Under a gripper's two parallel beams, one piece at each end must carry a jaw's air cylinder. Origin: the middle of the piece's top face, x along the beams.

The beams are 45 mm wide, centred on y ±138.5. Their slots run along x and take M8 nuts anywhere. The cylinder's bracket stands on the top face between the beams, with four M6 screws on a 36 mm square and 5 mm of bracket under their heads. The cylinder pushes and pulls with up to 1.9 kN, nearly along x, 50 mm above that face.

On the side toward the gripper's middle, each jaw bearing's foot is screwed to the same slots and ends at 30 mm from your centre line. A swung load pushes such a bearing with up to 4.9 kN, and only screw friction keeps it from sliding along the slot. Help it if you can. 800 a year; the mass counts against payload.

A plain bar does this. I saw it from 60 x 15 mm aluminium flat bar, 322 mm long, so it ends flush with the beams' outer faces, then drill it in a jig and paint it.

The width does a second job. At 60 mm the edge lies 30 mm from the centre line, exactly where the bearings' feet end. The feet butt against it, and the plate's own four M8 screws share their push along the slots. They sit in pairs 32 mm apart at each end, on the beams' middle lines.

The cylinder's force above the plate twists it: 1.9 kN x 57.5 mm is 109 N m, half to each end, or about 14 MPa. So strength doesn't set the 15 mm. Nor do the M6 threads: they go right through, and a 16 mm screw has 11 mm of grip under the bracket, which 12 mm bar holds too. At 12 mm the twist makes about 21 MPa. So the plate as drawn is 3 mm thicker and 0.15 kg heavier than it need be. Before it is made, change it to 60 x 12 mm bar, with M8 screws 3 mm shorter.

CAD program (FreeCAD, mm):

```python
"""Cross plate. Here z = 0 is its underside; the brief's origin, the middle of the top face, lies at z = 15."""

import FreeCAD as App
import Part
from FreeCAD import Vector


def corners(w, h, x=0, y=0):
    return [(x + i * w / 2, y + j * h / 2) for i, j in ((-1, -1), (1, -1), (1, 1), (-1, 1))]


CLEAR = {3: 3.4, 4: 4.5, 5: 5.5, 6: 6.6, 8: 9, 10: 11, 12: 13.5, 16: 17.5, 20: 24}
BEAM_W = 45
BEAM_Y = 138.5
BEAM_OUT = BEAM_Y + BEAM_W / 2
CROSS_W = 60
CROSS_T = 15


def drill(spots, d, depth):
    """Cylinders for holes drilled from the underside up."""
    return [Part.makeCylinder(d / 2, depth, Vector(x, y, 0)) for x, y in spots]


CROSS_BOLTS, BRACKET_BOLTS = corners(32, 2 * BEAM_Y), corners(36, 36)
CROSS_PLATE_CUTS = drill(CROSS_BOLTS, CLEAR[8], CROSS_T) + drill(BRACKET_BOLTS, 6, CROSS_T)

plate = Part.makeBox(CROSS_W, 2 * BEAM_OUT, CROSS_T, Vector(-CROSS_W / 2, -BEAM_OUT, 0))
result = plate.cut(CROSS_PLATE_CUTS)
Part.show(result)
```
